A flat pouch cell lies loose in a bay under a quadcopter's circuit board. Something must press it down in flight, so that it stays behind a low sill, and still let a pupil push it out by hand.

- Between the board's underside and the cell's top there are 6.0 mm.
- Coming out, the cell rises 1.1 mm over the sill. An old cell is also 0.9 mm thicker, which leaves 4.0 mm.
- Force on the seated cell: about 4 N, spread softly, because the pouch must not be dented.
- The part stays on the board when the cell is taken out.
- Free area on the board's underside: 26 mm wide and 28 mm long.
- Quantity: 20,000 a year.

The gap varies from 6.0 to 4.0 mm, and the force must stay gentle throughout. A block of soft foam does this without a spring or a clip. Closed-cell foam with an adhesive back stays on the board, and a steel-rule die cuts it from strip.

It is 8 mm thick. Over a seated cell it is squeezed by a quarter, and when a swollen cell passes the sill, by half, which foam still bears.

Its area follows from the force. At 13 x 9 mm, less the rounded corners, it covers 115 mm². A foam that resists with 35 kPa at a quarter's squeeze then gives 0.035 x 115 = 4 N. That grade has to be confirmed on samples. The corners have a radius of 1.5 mm.

The model, in build123d:

```python
"""Cell pad. As cut, before the cell squeezes it."""

from build123d import *

PAD = (13, 9, 8)
PAD_R = 1.5

with BuildPart() as pad:
    with BuildSketch():
        RectangleRounded(*PAD[:2], PAD_R)
    extrude(amount=PAD[2])

result = pad.part
```
